A transformer is clamped to a busbar by a steel screw that stands across the bar. The bar may be at 720 V and a fitter touches the screw's head, so something must sit between the screw's tip and the bar.

- Screw: 4 mm thread-forming type for plastics, flat tip. It pushes with 400 N for years, in air up to 50 °C.
- The part travels with the screw and stays on it when the screw is backed off.
- The housing's face is 3.9 mm from the screw's axis.
- Backed off, the part rises into a pocket 7.5 mm wide. Below the pocket's stop face there is 6.05 mm of height before the part would foul the tallest bar.
- Flame class V-0.
- Two per transformer, 100,000 a year.

Lasting compression and insulation together call for a glass-filled plastic, so the cap is moulded in PA6-GF30 V0.

It is a plain round cup, 7.2 mm across and 6 high. That leaves 0.3 mm to the housing's face and 0.15 on each side in the pocket, and it just keeps within the 6.05 mm of height.

The screw forms its own thread in a 3.2 mm hole, 4 mm deep, with a countersunk mouth to start it. This holds the cap on when the screw is backed off. The thread doesn't carry the clamp force, because the flat tip bears on a closed floor 2 mm thick, which is also the insulation. Pressure on the hole's 3.2 mm floor is at least 400 / 8.0 = 50 MPa, which needs a creep test at 50 °C. On the bar it is about 400 / 33 = 12 MPa.

A slight taper toward the floor and no undercut keep the tool simple.

CAD program (FreeCAD, mm):

```python
"""Pressure cap. Screwed on until the tip bears on its closed floor, which insulates the screw from the busbar."""

import math

import FreeCAD as App
import Part
from FreeCAD import Vector

DRAFT = 0.5
STEP_R = 0.3
PILOT_D = 3.2
CAP_D, CAP_H, CAP_MOUTH = 7.2, 6, 4.2
CAP_FLOOR = 2

bottom_r = CAP_D / 2 - CAP_H * math.tan(math.radians(DRAFT))
part = Part.makeCone(bottom_r, CAP_D / 2, CAP_H)
part = part.makeFillet(STEP_R, [e for e in part.Edges if e.CenterOfMass.z < STEP_R])

pilot = Part.makeCylinder(PILOT_D / 2, CAP_H - CAP_FLOOR, Vector(0, 0, CAP_FLOOR))
# 90 degree countersink, as deep to its apex as its mouth's radius
sink = Part.makeCone(0, CAP_MOUTH / 2, CAP_MOUTH / 2, Vector(0, 0, CAP_H - CAP_MOUTH / 2))
part = part.cut(pilot).cut(sink)

result = part
Part.show(result)
```
